Two M5 air ports on each gripper must stay free of dirt from the factory to the machine builder, who pulls the plugs out by hand and throws them away; that makes 4,000 a year. From the flat round the port, the thread is 4.8 mm deep with crests 4.2 mm across and a mouth chamfered to 5.4 mm, and the flat itself is 10 mm wide and sunk 1.2 mm into a cylinder 42 mm across, whose surface nothing should stand above.

A plug that is pushed in and pulled out has to give way to the thread, so it is soft LDPE, injection moulded. The shank is 4.1 mm across and passes the 4.2 mm crests. Four round ribs reach 4.8 mm across, and the crests bite into them by 0.3 mm a side; that is the whole grip. A 25° cone at the tip starts it in the hole.

The head is 5.8 mm across, enough to cover the chamfered mouth, and 0.8 mm thick, so it stays 0.4 mm below the surface at its middle and 0.2 mm at its edge. A cone under it sits in the chamfer.

A stepped core from the head side avoids a thick lump of plastic and leaves a closed floor of 0.9 mm. The core and the head's rim have 3° of draft. The mould parts under the head, with the gate on its rim. The pull-out force needs a test, since a fingernail finds only the head's 0.8 mm rim.

The part in build123d (millimetres):

```python
"""Port plug. Origin under the head. The shank passes the crests of the M5 thread, and they bite into its four ribs."""

import math
from build123d import *

EDGE = 0.3  # lead-in and edge break
PLUG_HEAD = (5.8, 0.8)  # diameter and thickness
PLUG_L = 3.2
PLUG_SHANK_D = 4.1
PLUG_RIB = (2.4, 0.6)  # reach from the axis and radius
PLUG_BLEND = 0.4
PLUG_LEAD = 25  # degrees
PLUG_DRAFT = 3
PLUG_MOUTH = (3, 1.2)  # diameter and depth
PLUG_CORE = (2.2, 3.1)
PLUG_ROUND = 0.15
LOW = (Align.CENTER, Align.CENTER, Align.MIN)

head_r, top, shank_r, draft = PLUG_HEAD[0] / 2, PLUG_HEAD[1], PLUG_SHANK_D / 2, math.tan(math.radians(PLUG_DRAFT))
mouth_r, step, core_r, floor = PLUG_MOUTH[0] / 2, top - PLUG_MOUTH[1], PLUG_CORE[0] / 2, top - PLUG_CORE[1]
reach, rib_r = PLUG_RIB
with BuildPart() as plug:
    # Shank with round ribs, blended into it and led in by a cone
    with BuildSketch() as shank:
        Circle(shank_r)
        with PolarLocations(reach - rib_r, 4):
            Circle(rib_r)
        fillet(shank.vertices(), PLUG_BLEND)
    extrude(amount=-PLUG_L)
    with Locations((0, 0, -PLUG_L)):
        Cone(shank_r - EDGE, shank_r - EDGE + PLUG_L * math.tan(math.radians(PLUG_LEAD)), PLUG_L, align=LOW, mode=Mode.INTERSECT)

    # Head, with a blend that sits in the thread's chamfer
    with BuildSketch(Plane.XZ) as half:
        Polygon((0, top), (0, -top), (shank_r - EDGE, -top), (reach + PLUG_ROUND, 0), (head_r, 0), (head_r - draft * top, top), align=None)
        fillet(half.vertices().group_by(Axis.Y)[-1].sort_by(Axis.X)[-1], PLUG_ROUND)
    revolve(axis=Axis.Z)

    # Stepped core
    with BuildSketch(Plane.XZ) as core:
        Polygon((0, top), (0, floor), (core_r - draft * (step - floor), floor), (core_r, step), (mouth_r - draft * PLUG_MOUTH[1], step), (mouth_r, top), align=None)
        fillet([v for v in core.vertices() if v.X > 0 and v.Y < 0], PLUG_ROUND)
    revolve(axis=Axis.Z, mode=Mode.SUBTRACT)
    fillet(plug.faces().sort_by(Axis.Z)[-1].inner_wires()[0].edges(), PLUG_ROUND)

result = plug.part
```
